A thermostat's setting screw needs a nut that doesn't move: 0.007 mm of shift there is an error of one kelvin. This part is that nut and also stops the dial. Datum: the clamped stack's axis, u toward the dial; heights from the part's rear face.

- Stack: 6.35 mm square ceramic bush, entering 1 mm; 11 mm ring behind, 12 mm disc spring in front, 600 N.
- Setting spindle: M4 x 0.5, at u 20 mm. It pushes a leaf rearward; the reaction changes by 3.6 N over the scale.
- Coil spring round the spindle, 7.2 mm inside and 9 mm outside, seated on the part's front.
- Dial: a lug sweeps radii 6.5 to 8.5 mm, from height 4 mm up; the flange is at 7 mm. Both sink up to 0.4 mm. The lug must stop at both ends of 300° against flanks 4 mm apart, centred on the u line beyond the spindle.
- Not touchable; 20,000 a year.

Stiffness decides the thickness. The frame is a cantilever about 14 mm long from the stack to the spindle. In 2 mm steel, 12 mm wide, 3EI/L³ is 1840 N/mm, so 3.6 N moves the nut 0.002 mm, or 0.3 K. In 1 mm steel it would be eight times that, over 2 K.

Galvanised strip needs no later plating, and a press tool makes the whole part. A collar is drawn up 0.8 mm round the spindle hole and tapped, giving 2.8 mm of thread, more than five turns. At 6 mm outside it also keeps the coil spring within 0.6 mm of the middle.

Beyond the spindle the strip narrows to a 4 mm tab, bent up to 6.1 mm. It overlaps the lug by about 2 mm and stays clear of the flange even when the dial has sunk 0.4 mm. A 6.5 mm square hole keys the frame on the bush, so the tab, and with it the scale, can't turn.

The part in build123d (millimetres):

```python
"""Thermostat frame."""

from contextlib import contextmanager
from build123d import *

FRONT = Plane.XZ
U_SPINDLE = 20
LEAF_W = 12
FRAME_T = 2
SQUARE = 6.5
SQUARE_R = 0.6
THREAD = 4
STOP_R = 7
STOP_W = 4
STOP_H = 6.1
COLLAR_H = 0.8


@contextmanager
def pad(start, end, draft=0, on=Plane.XY, blend=0, mode=Mode.ADD):
    """Sketch and extrude from one level of a plane to another; draft narrows it on the way, blend rounds its far edges."""
    with BuildSketch(mode=Mode.PRIVATE) as sketch:
        yield
    faces = [face if face.normal_at().Z > 0 else -face for face in sketch.sketch.faces()]
    solid = extrude(faces, abs(end - start), taper=draft, mode=Mode.PRIVATE)
    if blend:
        solid = solid.fillet(blend, solid.edges().group_by(Axis.Z)[-1])
    add(on.offset(start).location * (solid if end > start else solid.mirror(Plane.XY)), mode=mode)


def pocket(start, end, draft=0, on=Plane.XY, blend=0):
    return pad(start, end, draft, on, blend, Mode.SUBTRACT)


def outline(corners, mode=Mode.ADD):
    """A polygon of (x, y) or (x, y, corner radius)."""
    face = Face(Wire.make_polygon([corner[:2] for corner in corners]))
    for x, y, radius in (corner for corner in corners if len(corner) == 3):
        face = face.fillet_2d(radius, [face.vertices().sort_by_distance((x, y, 0))[0]])
    add(face if face.normal_at().Z > 0 else -face, mode=mode)


def mirrored(half):
    return half + [(x, -y, *radius) for x, y, *radius in reversed(half)]


def circles(d, *places):
    with Locations(*places):
        Circle(d / 2)


STACK_HOLE = mirrored([(-SQUARE / 2, -SQUARE / 2, SQUARE_R), (SQUARE / 2, -SQUARE / 2, SQUARE_R)])


def frame_outline(end):
    shoulder = U_SPINDLE + STOP_R - FRAME_T - 0.6
    return mirrored([(-LEAF_W / 2, -LEAF_W / 2, 5), (shoulder, -LEAF_W / 2, 3), (shoulder, -STOP_W / 2, 0.6), (end, -STOP_W / 2)])


stop = U_SPINDLE + STOP_R
with BuildPart() as frame:
    with pad(-LEAF_W / 2, LEAF_W / 2, on=FRONT):
        outline([(-LEAF_W, 0), (stop + FRAME_T, 0, 2 * FRAME_T), (stop + FRAME_T, STOP_H), (stop, STOP_H),
                 (stop, FRAME_T, FRAME_T), (-LEAF_W, FRAME_T)])
    with pad(0, STOP_H, mode=Mode.INTERSECT):
        outline(frame_outline(stop + FRAME_T))
    with pad(FRAME_T, FRAME_T + COLLAR_H):
        circles(THREAD + FRAME_T, (U_SPINDLE, 0))
    with pocket(0, STOP_H):
        outline(STACK_HOLE)
        circles(THREAD, (U_SPINDLE, 0))

result = frame.part
```
